Design the spigot on which users fit a standard 300 mm flexible duct and hold it with a band clamp. At its inner end it joins a sheet-metal passage, which ends in a regular 20-sided edge with its points 144 mm from the common axis and a wall about 0.9 mm thick. The duct must slide on by hand, stay on when tugged, and carry air at up to 85 °C. The spigot may project up to 80 mm from that edge. Production is 600 a year.

The duct has to pass over the spigot and then not slip back. Two beads, 298 mm across, clear a 300 mm duct by 1 mm all round. They are 43 mm apart and leave nearly 35 mm of plain barrel between them for the clamp, which then cannot slide over the front bead.

The barrel is 293 mm outside. The clamp must therefore gather 7 mm of slack in the duct's diameter, which I accept for easy fitting.

I spin the collar from 0.91 mm mild steel. A rolled band would have a seam under the duct and need swaging for the beads. Spinning also turns the inner end into a flat lip with a 282 mm bore, which gives the 20-sided edge a land to be welded to. The length is 66 mm.

The part in FreeCAD (millimetres):

```python
"""Collar."""

import math

import FreeCAD as App
import Part
from FreeCAD import Vector

THIN = 0.91
SPIGOT_D, BEAD_D = 293, 298  # standard 300 mm flexible duct slides over the front bead, and is clamped between the two
COLLAR_L = 66
COLLAR_BORE = 282
BEADS = (8, 51)
BEAD_R = 2


def beaded_drum(r, bottom, crest_r, foot_r):
    """A solid drum with its beads, their crests rounded by crest_r and their feet by foot_r."""
    height = (BEAD_D - SPIGOT_D) / 2
    rise = height + crest_r * (math.sqrt(2) - 1)
    foot = foot_r * (math.sqrt(2) - 1)  # from a foot's corner to the ends of its arc
    foot_45 = foot / math.sqrt(2)
    crest_45 = crest_r / math.sqrt(2)
    # the middle of a foot's arc, from its end on the drum
    mid_x = foot_r * (1 - math.cos(math.pi / 8))
    mid_z = foot_r * math.sin(math.pi / 8)

    # start, middle and end of each arc, going up
    arcs = [
        (
            Vector(r - crest_r, 0, bottom),
            Vector(r - crest_r + crest_45, 0, bottom + crest_r - crest_45),
            Vector(r, 0, bottom + crest_r),
        )
    ]
    for z in BEADS:
        arcs += [
            (
                Vector(r, 0, z - rise - foot),
                Vector(r + mid_x, 0, z - rise - foot + mid_z),
                Vector(r + foot_45, 0, z - rise + foot_45),
            ),
            (
                Vector(r + rise - crest_45, 0, z - crest_45),
                Vector(r + height, 0, z),
                Vector(r + rise - crest_45, 0, z + crest_45),
            ),
            (
                Vector(r + foot_45, 0, z + rise - foot_45),
                Vector(r + mid_x, 0, z + rise + foot - mid_z),
                Vector(r, 0, z + rise + foot),
            ),
        ]

    edges = []
    last = Vector(0, 0, bottom)
    for start, middle, end in arcs:
        edges.append(Part.LineSegment(last, start).toShape())
        edges.append(Part.Arc(start, middle, end).toShape())
        last = end
    for point in (Vector(r, 0, COLLAR_L), Vector(0, 0, COLLAR_L), Vector(0, 0, bottom)):
        edges.append(Part.LineSegment(last, point).toShape())
        last = point

    profile = Part.Face(Part.Wire(edges))
    return profile.revolve(Vector(0, 0, 0), Vector(0, 0, 1), 360)


outside = beaded_drum(SPIGOT_D / 2, 0, BEAD_R + THIN, BEAD_R - THIN)
inside = beaded_drum(SPIGOT_D / 2 - THIN, THIN, BEAD_R, BEAD_R)
bore = Part.makeCylinder(COLLAR_BORE / 2, COLLAR_L)

result = outside.cut(inside).cut(bore)
Part.show(result)
```
